A button cell powers the display unit of a measuring tool. This contact joins the cell's minus face to the circuit board beneath it.

- The cell's minus face is 9 mm across and lies 0.75 mm above the board once the lid is shut. Take the cell's axis as datum.
- The board's left edge is 12.5 mm from the axis. A 2.2 mm peg of the case holds the contact's fixed end down, 10 mm left of the axis.
- Press on the cell with at least 0.5 N; the current is only microamps.
- The user drops the cell in from above and changes it without tools. The contact must not catch it or stay bent.
- Traces of oil may get in.
- Make 4,000 a year.

Only 0.75 mm is free under the cell, too little for a coil spring, so the contact is a long flat leaf. Phosphor bronze is springy and solders well; nickel plating keeps the touching face clean. The strip is lasered 4 mm wide from 0.3 mm sheet and bent.

A 3 mm foot lies on the board under the peg. From there the leaf climbs gently over 11 mm and touches the cell 2.5 mm beyond its axis, well inside the 9 mm face. As drawn, its crest overlaps the cell by only 0.25 mm, which gives 0.55 N, and a bend 1° too flat would take away 0.19 mm of that. So the bend at the foot must be made 2° steeper than the model shows: this lifts the free crest by 0.38 mm, to an overlap of 0.63 mm. With a stiffness of 3 × 110,000 × 0.009/11³ = 2.2 N/mm, that overlap gives about 1.4 N. Pressed flat on the board, the leaf sees up to 3 × 110,000 × 0.3 × 1.08/(2 × 11²) = 442 MPa, which calls for a spring-hard grade. A much shorter leaf would be stiffer and more highly stressed.

The last 1.5 mm turns down again, so the cell meets a smooth crest and not a cut edge.

The model, in OpenSCAD:

```openscad
// Minus contact. The bend at the foot is made 2 degrees steeper than drawn here.

$fn = 96;

CELL_Z = 10.4;
BOARD_Z = 7.65;
BOARD_T = 2;
BOARD_TOP = BOARD_Z + BOARD_T;
LEAF_T = 0.3;
CONTACT_W = 4;
PRELOAD = 0.25;
MINUS_RISE = CELL_Z - BOARD_TOP - LEAF_T + PRELOAD;
MINUS_PATH = [[-11.5, 0], [-8.5, 0], [2.5, MINUS_RISE], [4, MINUS_RISE - 0.25]];

// Direction of the path's segment i, in degrees
function heading(path, i) =
    atan2(path[i + 1].y - path[i].y, path[i + 1].x - path[i].x);

// Unit normal to the left of a direction
function normal(a) = [-sin(a), cos(a)];

// The path with its corners rounded to radius r, shifted to the left by d
function side(path, r, d) =
    let (last = len(path) - 1)
    [
        path[0] + d * normal(heading(path, 0)),
        for (i = [1 : last - 1])
            let (
                a = heading(path, i - 1),
                turn = heading(path, i) - a,
                s = sign(turn),
                centre = path[i] + s * r / cos(turn / 2) * normal(a + turn / 2),
                steps = max(4, ceil($fn * abs(turn) / 360))
            )
            for (k = [0 : steps])
                centre + (d - s * r) * normal(a + turn * k / steps),
        path[last] + d * normal(heading(path, last - 1))
    ];

// Feature: a strip along a centre line, with inner radii of twice its thickness.
module bent(path, t, width) {
    left = side(path, 2.5 * t, t / 2);
    right = side(path, 2.5 * t, -t / 2);
    rotate([90, 0, 0])
        linear_extrude(height = width, center = true)
            polygon(concat(right, [for (i = [len(left) - 1 : -1 : 0]) left[i]]));
}

bent(MINUS_PATH, LEAF_T, CONTACT_W);
```
